- Holds a camera on a microscope and slides up and down to bring the camera into focus.
- Datum: the floor of the port, z = 0.
- It slides in a fixed tube: 32 mm bore up to z = 53.2, then an inward lip of 27.2 mm up to the mouth at z = 55.7. It is put in from below, before the port is closed.
- Travel: 20 mm. It must not sink out of reach at the bottom or come out at the top.
- A slot in the fixed tube's side, 4.1 mm wide, spans z = 14.7 to 48.7 (screw centres). An M4 x 10 thumb screw clamps through it against the fixed tube's 43 mm outside.
- Cameras have standard 23.2 mm tubes (F8 bore) and need a stop.
- Load: camera, 0.3 kg.
- Light path: keep 21 mm clear.
- 3,000 a year.

The room under the lip is 53.2 mm. Less 20 mm of travel, that leaves 33.2 mm for a guide. The guide takes 32.7 mm, because length is what keeps the camera upright: 0.05 mm of play over it lets the tube lean only 0.0015 rad.

At the bottom the guide lands on the floor while the mouth still stands 2 mm proud of the port. At the top the thumb screw meets the end of its slot, 0.5 mm before the guide would reach the lip.

Above the guide a 27 mm neck passes the lip, and the mouth is 25.2 mm outside. The 23.24 mm bore is 25 mm deep and ends on a ledge where the 21 mm light path begins, so each camera tube stops at the same height. The mouth's wall is 1 mm, the thinnest place.

The thumb screw threads into the guide's 5.5 mm wall and ends 1 mm short of the light path. It uses 20 mm of the 34 mm slot. The tube is turned from 6061 and clear anodised.

CAD program (FreeCAD, mm):

```python
"""Camera tube. Its long guide lands on the port's floor before its mouth sinks in.

Here z = 0 is the thumb screw's axis: 28.7 above the port's floor with the tube at the bottom, 48.7 at the top.
"""

import FreeCAD as App
import Part
from FreeCAD import Vector

PLAY = 0.05  # off a shaft that runs or slides
PORT_FOOT = 9
PORT_SCREW = 41.5
PORT_TRAVEL = 20
PORT_FLOOR = 1.8
CAMERA_BORE, F8 = 23.2, 0.04  # standard ISO 10937 tube, 23.2 F8

CAMERA_TUBE_TOP = 29

end, bore = PORT_FLOOR + PORT_TRAVEL - PORT_FOOT - PORT_SCREW, CAMERA_BORE + F8
edge = 0.3  # chamfer on the square outer edges
guide = (32 - PLAY) / 2

# Half section: (radius, z) corners, listed anticlockwise
outline = [
    (21 / 2, end + edge), (21 / 2 + edge, end),
    (guide - edge, end), (guide, end + edge),
    (guide, 4 - edge), (guide - edge, 4),
    (27 / 2, 4),
    (27 / 2, 9 - edge), (27 / 2 - edge, 9),
    (25.2 / 2, 9),
    (25.2 / 2, CAMERA_TUBE_TOP - edge), (25.2 / 2 - edge, CAMERA_TUBE_TOP),
    (bore / 2 + edge, CAMERA_TUBE_TOP), (bore / 2, CAMERA_TUBE_TOP - edge),
    (bore / 2, 4),
    (21 / 2 + edge, 4), (21 / 2, 4 - edge),
]
section = Part.Face(Part.makePolygon([Vector(r, 0, z) for r, z in outline + outline[:1]]))
tube = section.revolve(Vector(0, 0, 0), Vector(0, 0, 1), 360)

# M4 hole through one wall, 7.4 deep from radius 16
camera_tube_hole = Part.makeCylinder(4 / 2, 7.4, Vector(16, 0, 0), Vector(-1, 0, 0))

result = tube.cut(camera_tube_hole)
Part.show(result)
```
